- Job: carry the tipping moment of an outboard track from a mower's side wall into its rear cross-member.
- Datum: y inward from the wall's inner face, z up from the ground.
- Side wall: 4 mm steel, upright from z 113 to 315. The moment enters it between z 113 and 153.
- Cross-member: an upright face, square to the wall, from z 270 to 323, running from side wall to side wall. It is flat from z 278 up; below that it rounds away into a bend of 8 mm outside radius.
- An M8 bolt passes through that face at y 62, z 302, and must stay usable.
- Worst load: the machine on one track, 154 N m about the fore-and-aft axis, all taken at this corner.
- Room: the moving deck's tail passes beyond y 178, up to z 241.
- Wet, dirty surroundings. 800 a year, left and right.

The moment lies in the plane of the cross-member's face, so a flat plate in that plane carries it on edge. I cut it from 4 mm S235 by laser and weld it to both neighbours; it needs no bend, and turned over it serves the other side.

It follows the wall from z 113 to 315 and reaches 142 mm along the cross-member, clear of the deck's tail. The free edge slopes from a 45 mm foot up to the full width, as the moment has to turn the corner there.

Just above the zone where the moment enters, at z 153, the plate is 70 mm wide. If it took everything, the stress would be 154,000 / (4 × 70² / 6) = 47 MPa. A 9 mm hole lets the M8 bolt through, and the free corners are rounded.

CAD program (build123d, mm):

```python
"""Rear knee. Leads the moment of the outboard track from the side plate into the rear member.

Here y runs outward from the machine's middle, and the wall's inner face is at y 292; z is up from the ground.
"""

from build123d import *

PLATE = 4
CLEAR = {3: 3.4, 4: 4.5, 6: 6.6, 8: 9, 10: 11, 12: 13.5, 16: 17, 20: 21}  # clearance holes
FRAME_Y = 296
FRAME_BOTTOM = 113
RAIL_TOP = 323
KNEE_TOP_Y = 150
KNEE_FOOT = 45
BOX_BOTTOM = 274
BOX_BOLT_Y = 230
BOX_BOLT_Z = 302


def outline(*corners):
    """A polygon; a corner (x, y, r) is rounded."""
    with BuildSketch() as sketch:
        with BuildLine():
            Polyline(*[c[:2] for c in corners], close=True)
        make_face()
        for x, y, radius in [c for c in corners if len(c) == 3]:
            fillet(sketch.vertices().sort_by_distance((x, y, 0))[0], radius)
    return sketch.sketch


edge, top = FRAME_Y - PLATE, RAIL_TOP - 2 * PLATE
with BuildPart() as knee:
    with BuildSketch(Plane.YZ):
        add(outline((edge, FRAME_BOTTOM), (edge, top), (KNEE_TOP_Y, top, 6), (KNEE_TOP_Y, BOX_BOTTOM - PLATE, 20), (edge - KNEE_FOOT, FRAME_BOTTOM, 10)))
        with Locations((BOX_BOLT_Y, BOX_BOLT_Z)):
            Circle(CLEAR[8] / 2, mode=Mode.SUBTRACT)
    extrude(amount=PLATE / 2, both=True)

result = knee.part
```
